- Carries the upright servo motor that swings a robot's turret, and centres its pinion on a gear 130 mm away.
- Below, z = 0: a machined iron pad, 130 mm across and 16 thick, with a Ø90 H7 bore and four M8 threads on Ø108 at 0°, 90°, 180° and 270°.
- Above, z = 22: the motor's face. 144 mm square frame, Ø130 spigot 8 long, four M8 bolts on Ø180 at 45° to the frame's sides, reaching 11 mm below the face.
- The Ø72 pinion is already on the shaft and must pass through.
- Grease stands under the pad, and none may come out at either joint.
- Peak torque 24 N m, tooth force 0.7 kN; the motor weighs 12 kg.
- 200 a year.

The gears' play depends on this piece, so both registers are machined to fit: a spigot of 89.97 mm in the pad's bore and a 130 mm register for the motor. At 200 a year I mill it from 6061 plate.

A 76 mm bore lets the pinion through with 2 mm all round. The pad's screws lie inside the motor's register. Their heads are sunk 17 mm, so they end 1 mm below the motor's spigot.

The motor's bolts fall outside the pad, in the corners of a 144 mm square. That square is 12 mm thick, enough for the 11 mm of thread. Under it the body is round, 142 mm across.

An O-ring groove in the underside runs outside the four screws, so grease that creeps up their threads stays in. A second O-ring sits in a step at the mouth of the motor's register. The ring is 135 mm outside and the step 134 mm, and as drawn the step's edge is sharp, so it can cut the ring as the motor goes in. That edge must get a 0.5 mm chamfer, and so must the plate's outer edges, which are drawn sharp where a hand meets them.

The part in CadQuery (millimetres):

```python
"""Motor seat. Centres the J1 motor on the turret."""

import cadquery as cq

SLIP = 0.03  # off a spigot or shaft that is pushed in by hand
BREAK = 0.5  # lead-in of a bored seat
CLEAR = {3: 3.4, 4: 4.5, 5: 5.5, 6: 6.6, 8: 9, 10: 11, 12: 13.5}
SINK = {4: 8, 5: 10, 6: 11, 8: 14}  # counterbores for socket screws
SEAT_SPIGOT = 90
SEAT_BOLTS, SEAT_TOP, SEAT_SQUARE_T, SEAT_SINK_Z = 108, 22, 12, 5
SEAT_GROOVE = (119, 125.8, 1.9)  # round the seat's bolts, for an O-ring 120 x 2.5
MAIN_MOTOR = dict(frame=144, length=249, flange=14, spigot=130, nose=8, circle=180, bolt=8, shaft=28, reach=58, key=8, rotor=72, end=(8, 22))
MOTOR_GROOVE = (134, 3.2)  # at the mouth of its register, for an O-ring 130 x 2.5
MOTOR_RECESS = MAIN_MOTOR["nose"] + 0.5

SEAT_ROUND, SEAT_CORNER, SEAT_PILOT_L, SEAT_BORE = 142, 12, 6, 76

plate = (
    cq.Workplane("XY", origin=(0, 0, SEAT_TOP - SEAT_SQUARE_T))
    .rect(MAIN_MOTOR["frame"], MAIN_MOTOR["frame"])
    .extrude(SEAT_SQUARE_T)
    .edges("|Z")
    .fillet(SEAT_CORNER)
)
plate = plate.union(cq.Workplane("XY").circle(SEAT_ROUND / 2).extrude(SEAT_TOP - SEAT_SQUARE_T))
plate = plate.union(cq.Workplane("XY").circle((SEAT_SPIGOT - SLIP) / 2).extrude(-SEAT_PILOT_L))

# The motor's register: O-ring groove, then the bored seat, H7, with its lead-in
groove_r, seat_r = MOTOR_GROOVE[0] / 2, MAIN_MOTOR["spigot"] / 2
groove_z, seat_z = SEAT_TOP - MOTOR_GROOVE[1], SEAT_TOP - MOTOR_RECESS
register = (
    cq.Workplane("XZ")
    .polyline([
        (0, SEAT_TOP),
        (groove_r, SEAT_TOP),
        (groove_r, groove_z),
        (seat_r + BREAK, groove_z),
        (seat_r, groove_z - BREAK),
        (seat_r, seat_z),
        (0, seat_z),
    ])
    .close()
    .revolve(360, (0, 0), (0, 1))
)
plate = plate.cut(register)

inner, outer, depth = SEAT_GROOVE
plate = plate.cut(cq.Workplane("XY").circle(outer / 2).circle(inner / 2).extrude(depth))

plate = (
    plate.faces(">Z").workplane(origin=(0, 0, SEAT_TOP))
    .hole(SEAT_BORE)
    .faces(">Z").workplane(origin=(0, 0, SEAT_TOP))
    .polarArray(SEAT_BOLTS / 2, 0, 360, 4)
    .cboreHole(CLEAR[8], SINK[8], SEAT_TOP - SEAT_SINK_Z)
    .faces(">Z").workplane(origin=(0, 0, SEAT_TOP))
    .polarArray(MAIN_MOTOR["circle"] / 2, 45, 360, 4)
    .hole(MAIN_MOTOR["bolt"])
)

result = plate
```
